A robot prints large plastic parts straight onto this surface, which lies on a welded steel frame. Positions are from the frame's outer corner, x along the long side.

- The frame is L-shaped: 3,510 mm along x, 2,520 mm along y, both wings 1,220 mm wide.
- Its rails are 50 mm wide. Main rails are centred 25 and 1,195 mm from the outer edges. Cross rails lie at x = 25, 1,220, 2,250 and 3,485 mm, and at y = 1,260, 1,860 and 2,495 mm.
- A part weighs up to 150 kg.
- Nothing may stand up from the surface or interrupt it, as beads can start anywhere.
- The first bead must stick, and parts must come off again.
- Indoors, 50 a year.

An unbroken surface means one plate without screw holes, so it is bonded to the main rails and only rests on the cross rails. It is laser-cut to the frame's outline, with the outer corner cut off by 22 mm, and painted with a coat that the first bead sticks to.

I choose 10 mm aluminium 6061-T6. It weighs 5.87 m² × 10 mm × 2.7 = 158 kg, where steel of that thickness would weigh about 460 kg.

The largest open bay is 1,185 × 1,120 mm. A 150 kg part spread over it bends the plate by about 1.2 mm. I accept that, as the load builds up slowly while printing. Aluminium also grows more than the steel frame, by 11.5e-6 × 3,510 × 20 = 0.8 mm at 20 K, so the adhesive has to stay elastic.

CAD program (OpenSCAD, mm):

```openscad
// Table top.

$fn = 96;

TABLE_LONG = 3510;
TABLE_SHORT = 2520;
TABLE_WING = 1220;
TOP_SHEET = 10;
TOP_CORNER = 22;

function unit(v) = v / norm(v);
function xy(p) = [p[0], p[1]];

// Arc of radius r that rounds corner p between its neighbours a and b.
function corner(a, p, b, r) =
    let (
        u = unit(a - p),
        v = unit(b - p),
        half = acos(u * v) / 2,
        centre = p + unit(u + v) * r / sin(half),
        first = p + u * r / tan(half) - centre,
        start = atan2(first[1], first[0]),
        sweep = sign(cross(p - a, b - p)) * (180 - 2 * half),
        steps = ceil($fn * abs(sweep) / 360)
    )
    [for (i = [0:steps])
        let (angle = start + sweep * i / steps)
        centre + r * [cos(angle), sin(angle)]];

// A polygon; the third number rounds that corner.
module figure(points) {
    n = len(points);
    polygon([
        for (i = [0:n - 1])
            each corner(
                xy(points[(i + n - 1) % n]),
                xy(points[i]),
                xy(points[(i + 1) % n]),
                points[i][2]
            )
    ]);
}

linear_extrude(height = TOP_SHEET)
    figure([
        [TOP_CORNER, 0, 1],
        [TABLE_LONG, 0, 2],
        [TABLE_LONG, TABLE_WING, 2],
        [TABLE_WING, TABLE_WING, 6],
        [TABLE_WING, TABLE_SHORT, 2],
        [0, TABLE_SHORT, 2],
        [0, TOP_CORNER, 1]
    ]);
```
